The push handle of our rail trolley stands on a 3 mm aluminium deck that has a large window beside it. Please design the support under the deck at each of the handle's two uprights: 20 a year.

Take the deck's underside as datum, and the upright's centreline, 275 mm from the trolley's middle. Two cross tubes, 60 mm high with their tops at the datum, leave 178 mm between their faces; the support joins them and the deck, all welded aluminium. The strip of deck here is about 215 mm wide. The upright is 30 mm wide.

Someone leaning on the handle loads the strip with up to 470 N at mid-span. The handle magnifies any sag about three times, so keep that small.

Leave room for M8 nuts centred 44 mm inboard of the centreline and, on the left, press nuts 53 mm outboard.

The deck alone would be strong enough but soft. As a 215 × 3 mm strip that just rests on both tubes, 178 mm apart, it would sag up to 1.6 mm under 470 N, and the handle would move up to 5 mm.

So a piece of 30 × 60 × 2 box tube in 6063 goes under each upright. It is as wide as the upright and as high as the cross tubes, so it butts squarely on their faces with its top against the deck. The moment is 470 × 178/4 = 21 N m on about 5,000 mm³ at the vent hole: 4 MPa. A lighter section would carry that too, but this one matches the cross tubes' height and needs no fitting.

It reaches 15 mm either side of the centreline, which leaves the M8 nuts free for a spanner. Both ends are sawn square at 178 mm. Welding closes them, so a 4 mm hole in the bottom wall vents the tube and drains it.

The model, in CadQuery:

```python
"""Deck bearer. It lies along z, from one cross tube's face at z = 0 to the other's. y is up: the deck's underside is y = 30, and the upright's centreline is x = 0."""

import cadquery as cq

TUBE_W, TUBE_H, TUBE_WALL = 30, 60, 2
CROSS_X = (18, 285, 675, 883, 947)
BEARER_L = CROSS_X[3] - CROSS_X[2] - TUBE_W
VENT_D = 4


def box_tube(w, h, wall, length):
    """A length of rectangular tube along z, from z = 0."""
    return (
        cq.Workplane("XY")
        .rect(w, h)
        .rect(w - 2 * wall, h - 2 * wall)
        .extrude(length)
    )


tube = box_tube(TUBE_W, TUBE_H, TUBE_WALL, BEARER_L)
vent = (
    cq.Workplane("XZ", origin=(0, 0, BEARER_L / 2))
    .circle(VENT_D / 2)
    .extrude(TUBE_H)
)

result = tube.cut(vent)
```
